A tracked carrier pulls a trailer that can snatch with 3,400 N, straight back. The cross member that takes this pull into the hull is needed 50 times a year. The hull ends in an upright steel rear wall, 3 mm thick, between 2 mm side sheets whose outer faces are 452 mm apart; the side sheets' rear edges are level with the wall's outer face. Heights are from the ground: the wall's flat part starts at about 84 mm, and a vent hood hangs down to 188 mm. The pull acts on the centreline at 118 mm, through a welded-in threaded boss whose shank is 24.6 mm in diameter and must be held at two points along its length against sideways pulls. Mud and water collect here.

The thin rear wall can't take the snatch in its middle, so the bar spans the full 452 mm and is welded to both side sheets as well as to the wall.

It is S235 rectangular tube, 60 × 30 × 3, sawn square, drilled once and closed by a plate at each end. The 60 mm side stands upright: that gives a long weld to the wall and fills heights 88 to 148, clear of the hood. The 30 mm depth gives the boss two walls, 24 mm apart inside, to hold it straight.

If only the ends held, the moment would be 3,400 N × 450 / 4 = 383 N m. At the weakest section, through the hole, that is about 135 MPa against a yield of 235, without counting the boss that fills the hole or the weld along the wall.

The 25 mm hole through both walls leaves the shank 0.4 mm of play for easy fitting before welding.

Open ends would let mud and water in to rust the tube from inside, out of sight. So a 3 mm steel plate, 53 × 23 mm with its corners rounded to fit, is set flush into each end and welded all round while the boss's hole still lets the air out. The model draws plates, welds and tube in one.

The boss is threaded right through, so water could also pass its shank. It is therefore welded round at both walls, and ground flush at the front, before the bar goes on the hull.

The model, in FreeCAD:

```python
"""Tow bar. Across the rear wall, from hull side to hull side.

Drawn lying down about its own middle, which sits 118 mm above the ground: X runs across the hull, Y is upright on the vehicle, Z runs fore and aft.
"""

import FreeCAD as App
import Part
from FreeCAD import Vector

HULL_HALF = 226
BOX_R = 4  # corners of the hull's tubes
TOW_BAR = (60, 30, 3)
TOW_END_T = 3  # plates that close the tube's ends
TOW_SHANK_D = 25


def rounded_bar(w, h, r, start, end):
    """Solid bar along X, w along Y, with its long edges rounded."""
    box = Part.makeBox(end - start, w, h, Vector(start, -w / 2, -h / 2))
    return box.makeFillet(r, [e for e in box.Edges if e.BoundBox.XLength > 1])


def tube(w, h, wall, r, start, end):
    """Box section along X, w along Y."""
    outside = rounded_bar(w, h, r, start, end)
    inside = rounded_bar(w - 2 * wall, h - 2 * wall, r - wall, start - w, end + w)
    return outside.cut(inside)


bar = tube(*TOW_BAR, BOX_R, -HULL_HALF, HULL_HALF)

# end plates, drawn into the wall as welded
plate_w = TOW_BAR[0] - TOW_BAR[2]
plate_h = TOW_BAR[1] - TOW_BAR[2]
plates = [
    Part.makeBox(TOW_END_T, plate_w, plate_h, Vector(x, -plate_w / 2, -plate_h / 2))
    for x in (-HULL_HALF, HULL_HALF - TOW_END_T)
]
bar = bar.multiFuse(plates).removeSplitter()

shank_hole = Part.makeCylinder(TOW_SHANK_D / 2, TOW_BAR[1] + 2, Vector(0, 0, -TOW_BAR[1] / 2 - 1))
result = bar.cut(shank_hole)
Part.show(result)
```
